Electricians connect our 230/460 V pump motor in a box on the side of its housing. Please design the box without its lid.

Take the centre of its mounting as the datum. The housing has four bare metal collars, 9.5 mm across, with M6 threads on a 64 mm square; they stand inside an 82 mm square gasket and must carry the earth path. Nine motor leads come out between them, through a 44 × 18 mm opening centred 9 mm below the datum. Inside goes a terminal board on two M4 screws, 78 mm apart and 18 mm above the datum. Its studs end 20 mm above its seat. An M4 earth screw is needed beside it.

The conduit adapter enters from below, with an 8 mm long M20 × 1.5 thread and a 24 mm round body. The lid is 111 mm square, with M5 screws on a 94 mm square that reach 9.5 mm into the box.

It gets hosed and splashed with coolant, so IP55. One per pump, 3,000 pumps a year.

Bosses, posts and thin walls in one piece at 3,000 a year point to die casting. I use A380 with 3 mm walls and 1.5 degrees of draft.

The board's bosses are 17 mm high, so an 11 mm M4 thread and its drill point end nearly 3 mm above the outside of the floor. The studs then end at 17 + 20 = 37 mm, and a depth of 46 mm keeps them 9 mm below the rim.

Paint would break the earth path. The floor is therefore spot-faced 0.3 mm deep on both sides at the four mounting screws, and so is the earth boss, and these faces stay bare.

A 3 mm wall would give the conduit thread two turns. Behind the entry it is thickened to about 8 mm, for five turns, with a flat face outside for the adapter to seal on.

The corner posts are cored from both ends to avoid thick metal. About 2 mm stays between the lid's threads and the lower cores, so no water gets through. The leads enter by a 48 × 20 mm window. Its centre is 6 mm lower than that of the housing's opening, to bring them in nearer the board's lower edge, so the floor covers the top 5 mm of the opening. The 44 × 13 mm left is enough: side by side, nine leads of 3 mm take 27 mm.

CAD program (CadQuery, mm):

```python
"""Terminal box. The origin is the datum, on the outside of the floor; +Y points up on the pump, +Z away from the housing."""

import math

import cadquery as cq

PLINTH_SCREWS = 64
BOX_W = 111
BOX_H = 46
BOX_WALL = 3
BOX_SCREWS = 94
ENTRY_X = 19
ENTRY_Z = 22
ENTRY_FACE = 52.5
ADAPTER_D = 24
BOARD_Y = 18
BOARD_Z = 17
BOARD_SCREWS = 78
WINDOW = (48, 20)
WINDOW_Y = -15
EARTH_AT = (-42, -14)
SKIM, SKIM_IN, SKIM_UNDER = 0.3, 12, 10  # depth and diameters of the spot faces that stay bare for the earth path


def corners(w, h):
    return [(i * w / 2, j * h / 2) for i, j in ((1, 1), (-1, 1), (-1, -1), (1, -1))]


def at_height(points, z):
    return [(x, y, z) for x, y in points]


def placed(shape, points):
    """Copies of a shape at the points."""
    return cq.Workplane("XY").pushPoints(points).eachpoint(lambda loc: shape.moved(loc))


def rounded(w, h, r):
    sketch = cq.Sketch().rect(w, h)
    return sketch.vertices().fillet(r).reset() if r else sketch


def drafted(w, h, r, depth, taper):
    """A block down from z = 0, with corner radius r at the top; it narrows downwards if taper > 0."""
    d = depth * math.tan(math.radians(taper))
    top = rounded(w, h, r)
    bottom = rounded(w - 2 * d, h - 2 * d, r - d if r else 0)
    return cq.Workplane("XY").placeSketch(top, bottom.moved(cq.Location((0, 0, -depth)))).loft().val()


def tapped(d, depth, pitch):
    """A blind tapped hole, down from z = 0: the thread at its major diameter, then the rest of the drilled hole."""
    r, floor = (d - pitch) / 2, -depth - 3 * pitch
    return (
        cq.Workplane("XZ")
        .polyline([(0, 0), (d / 2, 0), (d / 2, -depth), (r, -depth), (r, floor), (0, floor - 0.6 * r)])
        .close()
        .revolve(360, (0, 0, 0), (0, 1, 0))
    )


FLOOR_HOLES = corners(PLINTH_SCREWS, PLINTH_SCREWS)
LID_HOLES = corners(BOX_SCREWS, BOX_SCREWS)
BOARD_HOLES = [(side * BOARD_SCREWS / 2, BOARD_Y) for side in (-1, 1)]
ENTRY = cq.Workplane("XZ", origin=(ENTRY_X, -ENTRY_FACE, ENTRY_Z))
EARTH_Z, SEAT_Z = BOARD_Z - SKIM, BOX_WALL - SKIM
BOX_TAPS = [
    *[((x, y, BOX_H), 5, 12, 0.8) for x, y in LID_HOLES],
    *[((x, y, BOARD_Z), 4, 11, 0.7) for x, y in BOARD_HOLES],
    ((*EARTH_AT, EARTH_Z), 4, 11, 0.7),
]


def box_room():
    inside = BOX_W - 2 * BOX_WALL - 2
    depth = BOX_H - BOX_WALL
    room = placed(drafted(inside, inside, 0, depth, 1.5), [(0, 0, BOX_H)])
    posts = at_height(corners(BOX_SCREWS + 10, BOX_SCREWS + 10), BOX_H)
    room = room.cut(placed(drafted(20, 20, 5, BOX_H, -1.5), posts))
    # a thicker wall for the entry's thread
    return room.cut(placed(drafted(30, 15, 3, BOX_H, -1.5), [(ENTRY_X, -ENTRY_FACE, BOX_H)]))


def box_casting():
    box = placed(drafted(BOX_W - 2, BOX_W - 2, 7.5, BOX_H, 1.5), [(0, 0, BOX_H)])
    box = box.faces("<Z").edges().fillet(3)
    box = box.union(placed(drafted(BOX_W, BOX_W, 8.5, 3, 3), [(0, 0, BOX_H)]))
    box = box.cut(box_room())

    bosses = [*BOARD_HOLES, EARTH_AT]
    box = box.union(placed(cq.Solid.makeCone(5.2, 4.5, BOARD_Z - 1), at_height(bosses, 1)))
    box = box.cut(placed(cq.Solid.makeCone(1.15, 1.6, 8), at_height(bosses, BOARD_Z - 8)))

    box = box.cut(placed(drafted(*WINDOW, 5, BOX_WALL, 5), [(0, WINDOW_Y, BOX_WALL)]))
    box = box.cut(placed(cq.Solid.makeCone(3.3, 3.45, BOX_WALL), at_height(FLOOR_HOLES, 0)))

    # the corners are cored from both ends
    box = box.cut(placed(cq.Solid.makeCone(3.2, 2.2, BOX_H - 18), at_height(LID_HOLES, 0)))
    return box.cut(placed(cq.Solid.makeCone(1.4, 2, 12), at_height(LID_HOLES, BOX_H - 12)))


box = box_casting()
# under the earth lead and the washers
seats = [(*EARTH_AT, EARTH_Z), *at_height(FLOOR_HOLES, SEAT_Z)]
box = box.cut(placed(cq.Solid.makeCylinder(SKIM_IN / 2, SKIM), seats))
# on the housing's collars
box = box.cut(placed(cq.Solid.makeCylinder(SKIM_UNDER / 2, SKIM), at_height(FLOOR_HOLES, 0)))
for at, d, depth, pitch in BOX_TAPS:
    box = box.cut(tapped(d, depth, pitch).translate(at))
box = box.cut(ENTRY.circle(10).extrude(-10))  # M20 x 1.5
box = box.cut(ENTRY.circle(ADAPTER_D / 2 + 1).extrude(5))

result = box
```
